Two identical pins cross the head of each corkscrew handle, 600,000 a year in all: one is the pivot of the worm and carries 450 N, the other stops the shut knife. The handle's hardened walls are 1.5 mm thick and 3.65 mm apart, and their holes and recesses can be made to suit. The worm's shank, 3.5 mm wide, must stay free to turn between them, and outside them the cheeks of a swinging strut pass with their inner faces 7.2 mm apart, so the pins may not stand proud. Rinsing and wet hands are normal, and the pins are permanent.

Only 0.275 mm separates each wall from the passing cheek, so both ends are countersunk at 90° and finish level with the walls. The head is 3.9 mm across and the formed end 3.3 mm.

The worm's pull decides the diameter. A 2.8 mm shank bears on the worm's shank with 450 / (2.8 × 3.5) = 46 MPa. At the far wall it steps down to a 2.2 mm tenon, where half the pull gives 225 / 3.8 = 59 MPa of shear. That shoulder rests on the wall's inner face, so setting the rivet can't close the 3.65 mm gap and pinch the worm.

It is cold-headed from 304 stainless, soft enough to form over in the recess and safe in the wet without plating. The knife's stop is loaded far less, but the same piece serves there and saves a second set of tools.

The part in OpenSCAD (millimetres):

```openscad
// Flush rivet.

$fn = 96;

RIVET_D = 2.8;
TENON_D = 2.2;
SUNK_D = 3.9;  // one flush rivet carries the worm
SUNK_TAIL_D = 3.3;
END_PLAY = 0.15;
SHANK_D = 3.5;
HANDLE_T = 1.5;
HEAD_GAP = SHANK_D + END_PLAY;
HEAD_W = HEAD_GAP + 2 * HANDLE_T;

// Corners of a rivet's shank between two walls, from under its head over the shoulder to its tenon.
function rivet_shank(outside, inside) =
    [[RIVET_D / 2, outside], [RIVET_D / 2, -inside], [TENON_D / 2, -inside]];

// Corners of the flush rivet, from the middle of its head to its tenon.
function sunk_head() = concat(
    [[0, HEAD_W / 2], [SUNK_D / 2, HEAD_W / 2]],
    rivet_shank((HEAD_W - SUNK_D + RIVET_D) / 2, HEAD_GAP / 2)
);

tail = [
    [TENON_D / 2, (SUNK_TAIL_D - TENON_D - HEAD_W) / 2],
    [SUNK_TAIL_D / 2, -HEAD_W / 2],
    [0, -HEAD_W / 2]
];

module rivet() {
    rotate_extrude()
        polygon(concat(sunk_head(), tail));
}

rivet();
```
